- The arm that a car's steering servo turns; it pulls the steering link.
- Datum: shaft axis, and the arm's underside z = 0.
- Brass hub, held for good: collar 10.8 mm across below z = 0; neck 7.4 mm to z = 0.6; knurled band 8.4 mm to z = 1.6; rim 6.9 mm to z = 2.4, to end flush with the arm.
- Link: 1.5 mm holes at 7.4, 12.6 and 17.8 mm from the axis, on both sides, so that the link can go either way.
- Torque 1.27 N m at stall: 71 N at the outer hole, 172 N at the inner.
- Open to splashes, grit and knocks.
- 20,000 a year.

I mould the arm straight round the hub in PA6-GF30, so there is no joint to work loose. The nylon fills the space below and above the knurled band, which locks the arm up and down. The knurl takes the torque: 1,270 / 4.2 = 302 N over 26 mm² of band, 11 MPa.

The arm is a straight bar 42 x 12 mm with full round ends, and 2.4 mm thick to match the hub's rim. The width is set at the hub, where least plastic remains. Taking the 8.4 mm band as a hole right through, 1,270 N mm gives 34 MPa there. At the ends, 2.45 mm of material stays beyond the outer holes.

In the holes the link presses with 20 MPa at the outer one and 48 MPa at the inner, so the inner will wear first.

The sides have 1 degree of draft from the parting at the underside, and the top edge is rounded by 0.2 mm.

CAD program (FreeCAD, mm):

```python
"""Horn. Heights here are from the underside of the hub's collar; the arm's underside is at z = 3.2."""

import math
import FreeCAD as App
import Part
from FreeCAD import Vector

DRAFT = 0.5
EDGE_R = 0.2
HORN_L = 42
HORN_W = 12
HORN_T = 2.4
HORN_HOLE_D, HORN_HOLE_R, HORN_HOLE_PITCH, HORN_HOLES = 1.5, 7.4, 5.2, 3
HUB_D = 10.8
HUB_H = 3.2
HUB_RIM_D = 6.9
HUB_NECK_D, HUB_NECK_H, HUB_KNURL_D, HUB_KNURL_H = 7.4, 0.6, 8.4, 1

Z = Vector(0, 0, 1)


def edges_at(shape, z):
    """The edges that lie flat at height z."""
    return [e for e in shape.Edges if abs(e.BoundBox.ZMin - z) + abs(e.BoundBox.ZMax - z) < 1e-3]


def half_section(*points):
    """A polygon of (radius, height) to revolve about Z."""
    corners = [Vector(r, 0, z) for r, z in points]
    return Part.Face(Part.makePolygon(corners + corners[:1]))


def hub_outline():
    """The turned outside of the horn's hub: collar, neck, knurled band and rim."""
    knurl_z, top = HUB_H + HUB_NECK_H, HUB_H + HORN_T
    return [(0, 0), (HUB_D / 2 - EDGE_R, 0), (HUB_D / 2, EDGE_R), (HUB_D / 2, HUB_H), (HUB_NECK_D / 2, HUB_H), (HUB_NECK_D / 2, knurl_z),
            (HUB_KNURL_D / 2, knurl_z), (HUB_KNURL_D / 2, knurl_z + HUB_KNURL_H), (HUB_RIM_D / 2, knurl_z + HUB_KNURL_H), (HUB_RIM_D / 2, top), (0, top)]


def horn_bar():
    """The horn's arms, on the hub's own origin."""
    top = HUB_H + HORN_T
    r_low = HORN_W / 2
    r_top = r_low - HORN_T * math.tan(math.radians(2 * DRAFT))
    end_x = (HORN_L - HORN_W) / 2

    # straight middle, with a drafted half cone at each end
    corners = [Vector(-end_x, -r_low, HUB_H), Vector(-end_x, r_low, HUB_H), Vector(-end_x, r_top, top), Vector(-end_x, -r_top, top)]
    middle = Part.Face(Part.makePolygon(corners + corners[:1])).extrude(Vector(2 * end_x, 0, 0))
    ends = []
    for side in (-1, 1):
        centre = Vector(side * end_x, 0, HUB_H)
        end = Part.makeCone(r_low, r_top, HORN_T, centre, Z, 180)
        end.rotate(centre, Z, -90 * side)
        ends.append(end)
    bar = middle.multiFuse(ends).removeSplitter()

    bar = bar.makeFillet(EDGE_R, edges_at(bar, top))
    holes = [Part.makeCylinder(HORN_HOLE_D / 2, HORN_T, Vector(side * (HORN_HOLE_R + k * HORN_HOLE_PITCH), 0, HUB_H))
             for side in (-1, 1) for k in range(HORN_HOLES)]
    return bar.cut(holes)


hub = half_section(*hub_outline()).revolve(Vector(0, 0, 0), Z, 360)
horn = horn_bar().cut(hub).removeSplitter()

result = horn
Part.show(result)
```
